To feed its mop, a robot vacuum blows air at 0.05 bar into a removable water tank, and this part seals the joint between robot and tank. The datum is the axis of a 4 mm air hole in the flat roof above the tank. Directly below, flush in the tank's flat lid, sits a rubber valve in an 8.4 mm recess. Roof and lid are 1.5 mm apart. The tank slides in and out sideways through that gap each time it is emptied, with a bevel on the lid's front edge, and must not need a hard push. Some damp is likely. Production is 40,000 a year.

A face seal suits a lid that slides past: an O-ring or a spigot would have to be engaged by a second movement. A foam ring, die-cut from sheet and stuck to the roof, stays with the robot, and the lid's bevel presses it down as the tank comes in.

At 2.2 mm thick it is squeezed by 0.7 mm in the gap, about a third. That seals against 0.05 bar if the foam is closed-cell, such as soft EPDM: open-cell foam squeezed this little still lets air through, and it soaks up damp. Soft foam adds little drag.

The outside is 16 mm, so the ring reaches 3.8 mm beyond the valve's recess. Air that creeps round the valve's flange is still held in, also when the tank stops a little off its place. The 5 mm bore leaves 0.5 mm round the air hole, so foam cannot cover it.

CAD program (CadQuery, mm):

```python
"""Air gasket."""

import cadquery as cq

BIN_GASKET_T = 2.2

thickness = BIN_GASKET_T

result = cq.Workplane("XY").circle(16 / 2).circle(5 / 2).extrude(thickness)
```
